At each end of a rail guide block, 3.5 mm balls must turn back from loaded rows at ±9.5 mm to return bores at ±16.5 mm, at heights 10.7 and 17.1 mm above the rail's foot, at up to 1 m/s. The piece that turns them, 200,000 a year, sits on a steel end face with 3 mm locating holes, 2 mm deep, at (±13, 26), and threads M2.5 at (±9, 24.6) and M2 at (±19, 13.9). It holds two half-round guides of 3.5 mm radius, 11.8 mm long, on upright axes at ±13 mm, centred at height 13.9, each with a 1.28 mm peg reaching 5 mm from the steel. At either end a guide may bear a gate stub up to 0.6 mm long, 1.5 to 3.1 mm outward of its axis and within 1.1 mm of the steel. Outside, it carries a seal plate and a scraper by 2.2 mm holes at (±14.8, 18.1). A 20 mm rail with ball tracks runs through, and grease enters by an M6 x 0.75 fitting at height 24.5 and must reach both guides. Under the piece, on each side, a bottom seal runs on past the steel: a strip from 9.75 to 16 mm out with its top at height 5.7, and on it rubber that reaches 10.5 mm out and 6.6 mm high. Beside the rail, two lower ball retainers end 0.2 mm inside the steel's end face; each may bear a gate stub up to 0.6 mm long, less than 8.8 mm out and below height 8.5.

Balls slide round the turn, so the cap is acetal, injection moulded with every recess open along the rail and the port's thread on a core that unscrews.

The turning passage, 3.8 mm wide on a 3.5 mm radius, reaches 5.4 mm deep. A thickness of 8 mm leaves 2.6 mm behind it. Where the rail passes, a scoop fills each ball track to within 0.3 mm and lifts the balls out.

A groove 1.4 mm wide and 0.7 mm deep in the inner face takes grease from the port to both guides. Round it stands a ridge 0.1 mm wide and 0.03 mm high, which the screws beside the port squash against the steel.

Pockets from the outside core the thick places and leave a 2.3 mm floor under the M2.5 screw heads. Bosses of 2.9 mm locate the cap, 1.9 mm pegs carry the seal and scraper with play for centring, and 1.2 mm sockets grip the guides' pegs.

CAD program (CadQuery, mm):

```python
"""End cap. Its inner face lies on z = 0, and z points away from the steel.

Heights above the rail's foot, in names that end in _Z, run along y.
"""

import cadquery as cq

RAIL_X, RAIL_TOP_Z, RAIL_CHAMFER = 10, 17.5, 2.8
WAIST_X, WAIST_LOW_Z = 6.7, 7.3
HEAD_Z = 13.9  # middle of the rail's head, midway between the ball rows
RAIL_GAP = 0.3
BALL_D = 3.5
ROW_X, ROW_RISE = 9.5, 3.2
TURN_R = 3.5
PASSAGE_D = 3.8
TURN_X = ROW_X + TURN_R
BODY_LOW_Z = 4.6
BODY_L = 47
LEG_CHAMFER = 1.6
BOSS_X = 13
BOSS_Z = 26
BOSS_D = 3
BOSS_H = 1.5
BOSS_PLAY = 0.1
LEAD_IN = 0.2  # chamfer on pegs and bosses
GATE_ROOM = 0.6  # before the gate of a guide or retainer, for the stub that it leaves
END_X, END_TOP_Z, END_CORNER = 21.25, 29.3, 1
CAP_T, CAP_LOW_Z, DRAFT = 8, 4.8, 0.5
CAP_SCREW_X, CAP_SCREW_Z, CAP_SCREW_HOLE, CAP_FLOOR = 9, 24.6, 2.7, 2.3
CAP_POCKETS = [(12.6, CAP_SCREW_Z, 14.4, 6.2, CAP_T - CAP_FLOOR), (5.2, 19.7, 5, 1.5, 4.5), (18.6, 18.2, 2.4, 3.6, 3),
               (18.6, 10.4, 2.4, 2.4, 3), (18.6, 7.3, 2.4, 1.6, CAP_T - CAP_FLOOR), (14.2, 7.4, 4.2, 1.6, 3.4)]
POCKET_R, MOULD_R = 0.7, 0.4  # pocket corners; inside corners of the mouldings
SCREW_X, SCREW_HOLE = 19, 2.4
PIN_X = 14.8
PIN_Z = 18.1
PIN_D = 1.9
PORT_Z = 24.5
PORT_D = 6
GREASE_Z, GREASE_W, GREASE_DEEP = 21.8, 1.4, 0.7
RIDGE_W, RIDGE_H = 0.1, 0.03  # round the grease groove; drawn as moulded, before the cap screws squash it
GUIDE_L, GUIDE_PLAY = 12, 0.1
GUIDE_GATE_X, GATE_NOTCH_W, GATE_NOTCH_DEEP = 2.3, 1.6, 1.1  # notches at a seat's ends take the guide's gate
PEG_L = 1.5
PEG_SOCKET = 1.2
PLATE_T = 1
SCRAPER_T = 0.5
EMBOSS = 1.3
LOW_HEAD_H = 0.6
STRIP_T = 0.5
STRIP_Z = BODY_LOW_Z + LOW_HEAD_H + STRIP_T
REBATE_X = 16.5
BEAD_X = 10.5
BEAD_T = 0.9
BEAD_ROOM_X, BEAD_ROOM_Z = BEAD_X + 0.4, STRIP_Z + BEAD_T + 0.1
RETAINER_L = BODY_L - 0.4
TOE_X, TOE_Z = 8.8, 8.5  # inside and below this corner a cap stands back from a lower retainer's gate
TOE_DEEP = GATE_ROOM - (BODY_L - RETAINER_L) / 2


def pair(x, z):
    return [(-x, z), (x, z)]


def rows(x, rise=ROW_RISE):
    return pair(x, HEAD_Z + rise) + pair(x, HEAD_Z - rise)


def symmetric(half):
    """A closed outline from its right half, given from the bottom upward."""
    return half + [(-x, z) for x, z in reversed(half)]


END_SCREWS = pair(SCREW_X, HEAD_Z)
CAP_SCREWS = pair(CAP_SCREW_X, CAP_SCREW_Z)
BOSSES = pair(BOSS_X, BOSS_Z)
PINS = pair(PIN_X, PIN_Z)


def rail_section(gap):
    """The rail's section with its ball grooves, grown by gap."""
    neck = RAIL_X - WAIST_X
    land = RAIL_TOP_Z - RAIL_CHAMFER - HEAD_Z
    half = [(RAIL_X, -10), (RAIL_X, WAIST_LOW_Z - neck), (WAIST_X, WAIST_LOW_Z), (WAIST_X, HEAD_Z - land - neck),
            (RAIL_X, HEAD_Z - land), (RAIL_X, HEAD_Z + land), (RAIL_X - RAIL_CHAMFER, RAIL_TOP_Z)]
    outline = cq.Workplane("XY").polyline(symmetric(half)).close().offset2D(gap, "intersection").val()
    return cq.Sketch().face(outline).push(rows(ROW_X)).circle(BALL_D / 2 - gap, mode="s").reset()


def turns(x):
    """The two ball passages round one return guide, whose axis is y."""
    return (
        cq.Workplane("XY", origin=(x, HEAD_Z, 0))
        .pushPoints([(TURN_R, -ROW_RISE), (TURN_R, ROW_RISE)])
        .circle(PASSAGE_D / 2)
        .revolve(360, (0, 0, 0), (0, 1, 0))
    )


def cap_blank():
    """The cored cap, with a plain inner face."""
    half = [(BEAD_ROOM_X, BEAD_ROOM_Z), (BEAD_ROOM_X, STRIP_Z), (REBATE_X, STRIP_Z), (REBATE_X, CAP_LOW_Z),
            (END_X - LEG_CHAMFER, CAP_LOW_Z), (END_X, CAP_LOW_Z + LEG_CHAMFER), (END_X, END_TOP_Z)]
    outline = (
        cq.Sketch()
        .polygon(symmetric(half) + half[:1])
        .vertices(">Y")
        .fillet(END_CORNER)
        .reset()
        .face(rail_section(RAIL_GAP), mode="s")  # leaves a scoop in each rail groove
    )
    blank = cq.Workplane("XY").placeSketch(outline).extrude(CAP_T, taper=DRAFT)
    for x, z, width, height, deep in CAP_POCKETS:
        pocket = (
            cq.Workplane("XY", origin=(x, z, CAP_T))
            .placeSketch(cq.Sketch().rect(width, height).vertices().fillet(POCKET_R).reset())
            .extrude(-deep, taper=2 * DRAFT)
            .faces("<Z")
            .edges()
            .fillet(MOULD_R)
        )
        blank = blank.cut(pocket).cut(pocket.mirror("YZ"))
    return blank


def grease_way(width, low, high):
    """The grease groove's run from the port to both guides, between two levels."""
    leg = GREASE_Z - HEAD_Z - ROW_RISE
    legs = (
        cq.Workplane("XY", origin=(0, GREASE_Z - leg / 2, low))
        .pushPoints(pair(TURN_X, 0))
        .rect(width, leg)
        .extrude(high - low)
    )
    return (
        cq.Workplane("XY", origin=(0, GREASE_Z, low))
        .slot2D(2 * TURN_X + width, width)
        .extrude(high - low)
        .union(legs)
    )


# sealing ridge
ridge = grease_way(GREASE_W + 2 * RIDGE_W, -RIDGE_H, 0).union(
    cq.Workplane("XY", origin=(0, PORT_Z, 0)).circle(PORT_D / 2 + RIDGE_W).extrude(-RIDGE_H)
)
cap = cap_blank().union(ridge).cut(grease_way(GREASE_W, -GREASE_DEEP, GREASE_DEEP))

for x, z in pair(TURN_X, HEAD_Z):  # guide seats and outer turns
    seat = cq.Workplane("XZ", origin=(x, z, 0)).circle(TURN_R).extrude(GUIDE_L / 2, both=True)
    socket = cq.Workplane("XY", origin=(x, z, 0)).circle(PEG_SOCKET / 2).extrude(TURN_R + PEG_L + 0.3)
    cap = cap.cut(seat).cut(turns(x)).cut(socket)

# room for the gates of guides and lower retainers
notches = (
    cq.Workplane("XY")
    .pushPoints(pair(TURN_X + GUIDE_GATE_X, HEAD_Z))
    .box(GATE_NOTCH_W, GUIDE_L + 2 * (GATE_ROOM - GUIDE_PLAY), 2 * GATE_NOTCH_DEEP)
)
cap = cap.cut(notches).cut(cq.Workplane("XY").box(2 * TOE_X, 2 * TOE_Z, 2 * TOE_DEEP))

for d, places in (PORT_D, [(0, PORT_Z)]), (SCREW_HOLE, END_SCREWS), (CAP_SCREW_HOLE, CAP_SCREWS):
    cap = cap.cut(cq.Workplane("XY").pushPoints(places).circle(d / 2).extrude(2 * CAP_T, both=True))

bosses = cq.Workplane("XY").pushPoints(BOSSES).circle((BOSS_D - BOSS_PLAY) / 2).extrude(BOSS_H, both=True)
pins = (
    cq.Workplane("XY", origin=(0, 0, CAP_T))
    .pushPoints(PINS)
    .circle(PIN_D / 2)
    .extrude(PLATE_T + EMBOSS + SCRAPER_T)
)
cap = cap.union(bosses).union(pins).edges("<Z or >Z").chamfer(LEAD_IN)

result = cap
```
